Behind the rear console of a kiosk robot, a part must give the operator panel's screws something firm to pull on, since the console is only 4 mm plastic with a 216 x 84 mm opening. From the opening's centre, the panel (250 x 116 mm, outside) and the console have holes for M4 screws at x ±116, y ±49, and the console alone has two countersunk M4 holes at x 0, y ±50; a 3.5 mm foam pad lies between console and part, with a 2.4 mm nylon spacer at each screw. It takes hand pressure on the panel's buttons, among them the emergency stop, and must stay in place when the panel is taken off; 60 are needed a year, for indoor use.

A flat ring ties the screws together round the whole opening. At each screw the plastic is clamped firmly on a spacer, and between the screws the ring presses the foam against it. It has the panel's outline, 250 x 116 mm with 10 mm corners, and the console's opening, 216 x 84 mm, so that nothing stands in the way of buttons and leads.

It is laser cut from 2 mm DC01 steel and zinc plated. Steel holds pressed-in nuts well, and all six holes are 5.4 mm for M4 ones: nobody can hold a loose nut behind a closed console. The four corner holes serve the panel. The two in the middle hold the ring itself by countersunk screws under the panel, so it stays when the panel comes off. The rims of 16 and 17 mm leave at least 8 mm from a hole's centre to the edge.

The model, in CadQuery:

```python
"""Panel frame."""

import cadquery as cq

PANEL = (250, 116)
PANEL_OPENING = (216, 84)
PANEL_HOLES, FRAME_HOLES = [(x, y) for x in (-116, 116) for y in (-49, 49)], [(0, -50), (0, 50)]  # the panel's screws, and its frame's own
SHEET = 2
CLINCH_HOLE = {3: 4.2, 4: 5.4, 5: 6.4, 6: 8.7}


def rounded(size, radius):
    return cq.Workplane("XY").rect(*size).extrude(-SHEET).edges("|Z").fillet(radius)


frame = (
    rounded(PANEL, 10)
    .cut(rounded(PANEL_OPENING, 5))
    .faces(">Z")
    .workplane(origin=(0, 0, 0))
    .pushPoints(PANEL_HOLES + FRAME_HOLES)
    .hole(CLINCH_HOLE[4])
)

result = frame
```
